- Sound-absorbing lining for the inner face of a generator's rear wall, in the engine room and above the alternator's air duct. The whole set may make 70 dB(A) at 7 m.
- Datum: y from the wall's mid-length toward the exhaust end, z from the base's underside.
- The wall is flat to y = 568. Its top flange has its underside at z = 709; the deck is at z = 65.
- These parts lie against the wall and must stay clear:
  - partition flange, up to y = -345
  - wall stay, y = -15 to 105, up to z = 99
  - sill flange, y = 388 to 417, up to z = 178
  - duct seal, y = 429 to 535, z = 144 to 420
  - frame ear, y = 390 to 506, its lower edge falling from z = 618 to 602
- An exhaust pipe with a 550 °C skin passes 96 mm from the wall, in moving cooling air.
- The muffler's end, 210 mm across with a 350 °C skin, faces the wall at 90 mm, in the same air; its middle is at y = 273, z = 500.
- Quantity: 20,000 a year.

Bare sheet metal would reflect the engine's noise, so the lining should cover as much of the wall as its neighbours leave free. Acoustic foam, 12 mm thick, does that and is glued on. It leaves 84 mm of air to the hot pipe and 78 mm to the muffler's end; how the foam ages at both places is to be tested.

Ordinary polyurethane foam will not do here. Opposite the muffler's end it takes roughly 8.5 kW/m² x 0.64 in view x 0.4 emissivity = 2.2 kW/m². With some 30 W/m²K carried off, its face runs about 70 K above cooling air that is already warm, past the 100 °C or so that it stands, and it can burn. The lining is therefore of flame-retardant melamine foam, UL 94 V-0. It stands about 200 °C, which with those 70 K allows cooling air of up to 130 °C.

The piece is flat, so a steel-rule die cuts the whole outline in one stroke, and the notches add no further operation.

The outline follows the parts on the wall at 1.5 to 5 mm. A notch in the lower edge goes round the stay. At the exhaust end the lower edge steps up over the sill's flange, then over the duct's seal. The seal has to bear on bare metal, because foam under it would let hot air leak into the alternator's supply. A slot from the top takes the frame's ear, and its floor slopes with the ear's lower edge.

It stays one piece in spite of these cuts, so there is only one part to place.

The part in build123d (millimetres):

```python
"""Rear liner. Notched for the wall stay, the sill, the alternator's duct and the exhaust frame."""

import math
from build123d import *

END_Y = 596
REAR_X = 321
WALL_T, WALL_TOP = 2, 711
REAR_CHAMFER = 26
REAR_FLANGE_Y = END_Y - REAR_CHAMFER - 8
LINER_T = 12  # flame-retardant melamine foam, UL 94 V-0: polyurethane would overheat opposite the muffler
DECK_Z = 65
FRAME_REAR_X = REAR_X - WALL_T
PARTITION_Y, EXHAUST_Y = -372, 390  # their faces toward the intake end
STAY_SCREW_Y = (5, 85)
STAY_SCREW_Z = 85
SILL_TOP = 178
POST_W = 116
BEAM_EAR_Z = (618, 602)
AXIS_Z = 250
DUCT_Y = (432, 530)
DUCT = [(-200, 164, 20), (-200, -100, 60), (-110, -176, 60), (40, -176, 60), (170, -100, 60), (400, -100), (400, 164)]
WAYS = {"x": Vector(1, 0, 0), "y": Vector(0, 1, 0), "z": Vector(0, 0, 1)}


def across(axis, at):
    """The sketch plane square to an axis. Its (u, v) are (y, z) across x, (x, z) across y and (x, y) across z."""
    return {"x": Plane.YZ.offset(at), "y": Plane.XZ.offset(-at), "z": Plane.XY.offset(at)}[axis]


def rounded_path(points, radii, closed):
    """Lines through the points, with an arc of each radius in its corner."""
    edges, stops = [], []
    for k, (here, radius) in enumerate(zip(points, radii)):
        if not radius:
            stops.append((here, here))
            continue
        back, on = (points[k - 1] - here).normalized(), (points[(k + 1) % len(points)] - here).normalized()
        half = math.radians(back.get_angle(on)) / 2
        reach = radius / math.tan(half)
        stops.append((here + back * reach, here + (back + on).normalized() * (radius / math.sin(half) - radius), here + on * reach))
    for k, stop in enumerate(stops):
        if len(stop) == 3:
            edges.append(Edge.make_three_point_arc(*stop))
        following = stops[(k + 1) % len(stops)][0]
        if (closed or k + 1 < len(stops)) and (following - stop[-1]).length > 1e-6:
            edges.append(Edge.make_line(stop[-1], following))
    return Wire(edges)


def area_of(corners):
    return sum(a[0] * b[1] - b[0] * a[1] for a, b in zip(corners, [*corners[1:], corners[0]])) / 2


def outline(corners):
    corners = corners if area_of(corners) > 0 else corners[::-1]
    return Face(rounded_path([Vector(c[0], c[1]) for c in corners], [c[2] if len(c) > 2 else 0 for c in corners], True))


def box(u0, u1, v0, v1, radius=0):
    (u0, u1), (v0, v1) = sorted((u0, u1)), sorted((v0, v1))
    return [(u0, v0, radius), (u1, v0, radius), (u1, v1, radius), (u0, v1, radius)]


def rect(*sizes):
    return outline(box(*sizes))


def pad(axis, start, end, sketch, mode=Mode.ADD, at=Location()):
    """Extrudes one face or several from start to end along an axis, in the frame at."""
    faces = [at * across(axis, start).location * face for face in (sketch if isinstance(sketch, list) else [sketch])]
    way = (at * Pos(WAYS[axis] * (end - start))).position - at.position
    extrude(faces, way.length, dir=way.normalized(), mode=mode)


def cut(axis, start, end, sketch, at=Location()):
    pad(axis, start, end, sketch, Mode.SUBTRACT, at)


y0, y1, y2 = PARTITION_Y + 30, EXHAUST_Y - 3, EXHAUST_Y + POST_W + 3
foot, top, sill, duct = DECK_Z + 5, WALL_TOP - 5, SILL_TOP + 3, AXIS_Z + DUCT[-1][1] + 10
with BuildPart() as part:
    pad("x", FRAME_REAR_X - LINER_T, FRAME_REAR_X,
        outline([(y0, foot, 5), (y1, foot, 5), (y1, sill, 3), (DUCT_Y[0] - 6, sill, 5), (DUCT_Y[0] - 6, duct, 12), (REAR_FLANGE_Y, duct, 5), (REAR_FLANGE_Y, top, 5),
                 (y2, top, 5), (y2, BEAM_EAR_Z[1] - 3, 3), (y1, BEAM_EAR_Z[0] - 2, 3), (y1, top, 5), (y0, top, 5)]))
    cut("x", FRAME_REAR_X - LINER_T, FRAME_REAR_X, rect(STAY_SCREW_Y[0] - 25, STAY_SCREW_Y[1] + 25, 0, STAY_SCREW_Z + 18, 5))

result = part.part
```
